A folding two-blade propeller needs two equal plates, one above and one below the blade grips. Design that plate.

- Datum: the rotor's axis. The blade pivots stand 43 mm to either side, on hardened 5.96 mm shanks. Each shank ends 0.6 mm below the upper plate's top, so that the nut sets the friction.
- The plate is centred on a 12 mm pilot and clamped by four M4 screws on a 23 mm circle, at 45° to the line of the pivots.
- Between the plates lies a 32 mm round spacer.
- Nylon washers 18 mm wide rub on the plate round each pivot.
- Each blade with its grip pulls outward with 2.8 kN at 4,400 rpm, shared by both plates.
- The blades swing by 90° each way for folding.
- Balance matters, so all plates must be alike.
- Spray and fertiliser. 36,000 a year.

The plate is mostly a tension strap: 1.4 kN pulls at each end. In 3 mm sheet a 6 mm pivot hole then bears 1,400/(6 × 3) = 78 MPa in the lower plate. In the upper one the shank fills only 2.4 mm of the hole, which bears 1,400/(6 × 2.4) = 97 MPa. With a width of 20 mm, the section beside the hole sees 1,400/(14 × 3) = 33 MPa. All three are low for 6061-T6, which leaves room for vibration.

The 20 mm width also backs the whole 18 mm washer. In the middle a 34 mm disc covers the spacer and surrounds the screws. Fillets of 6 mm lead from the disc into the arms, so that no sharp corner starts a crack.

A laser cuts the outline from flat sheet. Its edge isn't true enough for the pilot and the pivots, so those three holes are drilled and reamed, to 12 and 6 mm. The screws have 4.5 mm holes and only clamp. The plate is symmetrical, so one part serves above and below. Anodising keeps off the spray.

CAD program (build123d, mm):

```python
"""Hub plate."""

import math
from build123d import *

M4_FREE = 4.5
BEARING_BORE = 12
PIVOT_R = 43
PLATE_T, PLATE_W, PLATE_DISC_D, HUB_SCREW_R = 3, 20, 34, 11.5
PIVOT_D = 6


def polar(r, degrees):
    return r * math.cos(math.radians(degrees)), r * math.sin(math.radians(degrees))


CARRIER_ANGLES = (45, 135, 225, 315)
HUB_HOLES = [polar(HUB_SCREW_R, a) for a in CARRIER_ANGLES]

with BuildPart() as plate:
    with BuildSketch() as shape:
        SlotCenterToCenter(2 * PIVOT_R, PLATE_W)
        Circle(PLATE_DISC_D / 2)
        fillet([v for v in shape.vertices() if abs(v.X) < PLATE_DISC_D / 2], 6)
    extrude(amount=PLATE_T)
    Hole(BEARING_BORE / 2)
    with Locations((-PIVOT_R, 0), (PIVOT_R, 0)):
        Hole(PIVOT_D / 2)
    with Locations(*HUB_HOLES):
        Hole(M4_FREE / 2)

result = plate.part
```
